- Two tasks in a rover's rear pivot: keep a spherical bearing in its seat, and end the roll of the part that hangs on it.
- Datum: roll axis, on the bearing's outer face; mm.
- Bearing: race 30 across, ball 25 across and 14 wide, so it stands 2 proud of the race. A 19.5 neck leaves the ball and tilts 3° any way.
- Two 6 mm steel pins, 27 left and right of the axis, pass through and swing with the neck. Roll must be free for 15° each way and stop soon after.
- Housing: a recess 68.6 × 32.6 with 4.3 corner radii; M3 threads at (±17, ±12).
- Load: 20 N m at the stop.
- Unlubricated, in vacuum, with some dust. 10 a year.

Everything it does lies in one plane, so it is a flat laser-cut plate, 68 × 32 × 3 mm. Stainless 304 resists peening where the steel pins strike.

The 26 mm eye overlaps the race by 2 mm all round and keeps it in. At the plate's inner face the ball is 23 mm across, so it turns without touching.

Each pin runs in a curved slot 7.5 wide on the 27 mm radius. The 0.75 mm on each side leaves room for tilt. With the neck straight, the slots stop the pins at 16.7°. Tilted 3° up or down, the neck carries the pins 0.42 mm along their slots at the plate's outer face, 8 mm from the ball's centre. That costs 0.9°, so slots that stopped a straight neck at 15.7° would end the roll at 14.8°, 0.2° short. These leave 15.8° free at full tilt. The 0.2 mm of play round each screw can turn the plate by 0.55°, and 0.1 mm of cutting tolerance takes another 0.2°, which still keeps the full 15° free.

The same tilt makes one pin touch first, and it then takes the whole 20 N m: 740 N, or about 41 MPa over the pin's width and the plate's thickness.

The four screws stand 20.8 mm from the axis. The torque puts 240 N on each and the single pin's sideways push another 185 N, together at most 420 N on one screw. Outside each slot 3.2 mm of metal remains.

The part in build123d (millimetres):

```python
"""Stop plate."""

from math import degrees
from build123d import *

ROLL = 15
STOP_T, STOP_W, STOP_H, STOP_EYE, STOP_R, STOP_PIN_D, STOP_SLOT, STOP_SCREWS = 3, 68, 32, 26, 27, 6, 7.5, (17, 12)
STOP_CORNER = 4
CLEAR = {2: 2.2, 2.5: 2.9, 3: 3.4, 4: 4.5, 6: 6.6}


def corners(w, h, z=0):
    return [Pos(sx * w / 2, sy * h / 2, z) for sx in (-1, 1) for sy in (-1, 1)]


STOP_HOLES = corners(2 * STOP_SCREWS[0], 2 * STOP_SCREWS[1])


def stop_arc(width, middle=0):
    """The centre line of a slot of that width, which stops a pin 1.7 degrees past ROLL while the neck is straight."""
    sweep = ROLL + 1.7 - degrees((width - STOP_PIN_D) / 2 / STOP_R)  # 0.9 for the neck's tilt, 0.8 for play and cutting
    with BuildLine(mode=Mode.PRIVATE):
        return CenterArc((0, 0), STOP_R, middle - sweep, 2 * sweep)


def stop_plate_outline():
    arcs = [stop_arc(STOP_SLOT, middle) for middle in (0, 180)]
    with BuildSketch() as plate:
        RectangleRounded(STOP_W, STOP_H, STOP_CORNER)
        Circle(STOP_EYE / 2, mode=Mode.SUBTRACT)
        for arc in arcs:
            SlotArc(arc, STOP_SLOT, mode=Mode.SUBTRACT)
        with Locations(*STOP_HOLES):
            Circle(CLEAR[3] / 2, mode=Mode.SUBTRACT)
    return plate.sketch


with BuildPart() as plate:
    extrude(stop_plate_outline(), STOP_T)

result = plate.part
```
